- Leads used syringe filters, 30 mm discs 22 mm long over their ends, by gravity into a waste bin.
- Datum: the centre of the spout's upper end. x right, y back, z up, in mm.
- Filters arrive there along a direction 50° below horizontal, toward +x.
- The bin lies the other way: its opening spans x −397 to −97 and y −343 to −113, with its rim at z −465.
- Between them stands a sheet wall, square to x, at x −62. The opening for the spout is centred near y −133, z −227.
- Wet with solvent; nobody can reach in to clear a jam.
- 25 pieces a year.

The filters arrive heading away from the bin, so the tube has to turn back while always falling. Two bends do it, of about 70° and 43°. The three straights fall at 50°, 41° and 29°; even the flattest has a slope of 0.56, well above the friction of plastic on smooth steel.

The tube is 38 × 1.5 mm, 35 mm inside, which gives a 30 mm disc 5 mm of room. Both bends have a radius of 76 mm, twice the diameter, and are drawn over a mandrel so that the bore stays round; that filters pass freely is to be tested. Some 58 mm of straight tube remain between the bends for the clamp.

The last straight passes the wall and ends at (−137, −160, −273), over the bin and 192 mm above its rim. Stainless 304 resists the solvents. One piece of tube has no joints inside for a filter to catch on.

The part in FreeCAD (millimetres):

```python
"""Spout, drawn in the whole machine's coordinates: the brief's datum, the centre of the upper end, lies at (712.4, 665, 753.1) here. The axes run the same way."""

import math
import FreeCAD as App
import Part
from FreeCAD import Vector

CHUTE_WALL = 1.5
CHUTE = [Vector(712, 665, 1316), Vector(712, 665, 1106), Vector(605, 665, 995), Vector(605, 665, 880), Vector(704, 665, 763)]
CHUTE_WAY = (CHUTE[-1] - CHUTE[-2]).normalize()
FUNNEL_L = 20
FUNNEL_LAP = 7
SPOUT_D, SPOUT_BEND = 38, 76
SPOUT = [*[CHUTE[-1] + CHUTE_WAY * run for run in (FUNNEL_L - FUNNEL_LAP, 119)], Vector(745, 564, 580), Vector(575, 505, 480)]


def rounded_path(points, radius):
    """The lines and arcs through points, each inner corner rounded to radius."""
    edges = []
    start = points[0]
    for before, corner, after in zip(points, points[1:], points[2:]):
        back = (before - corner).normalize()
        on = (after - corner).normalize()
        half = back.getAngle(on) / 2
        reach = radius / math.tan(half)
        arc_start = corner + back * reach
        arc_middle = corner + (back + on).normalize() * (radius / math.sin(half) - radius)
        arc_end = corner + on * reach
        edges.append(Part.LineSegment(start, arc_start).toShape())
        edges.append(Part.Arc(arc_start, arc_middle, arc_end).toShape())
        start = arc_end
    edges.append(Part.LineSegment(start, points[-1]).toShape())
    return Part.Wire(edges)


def pipe(points, diameter, wall, bend):
    path = rounded_path(points, bend)
    outer, inner = [
        path.makePipeShell([Part.Wire([Part.makeCircle(radius, points[0], points[1] - points[0])])], True, False)
        for radius in (diameter / 2, diameter / 2 - wall)
    ]
    return outer.cut(inner)


spout = pipe(SPOUT, SPOUT_D, CHUTE_WALL, SPOUT_BEND)

result = spout
Part.show(result)
```
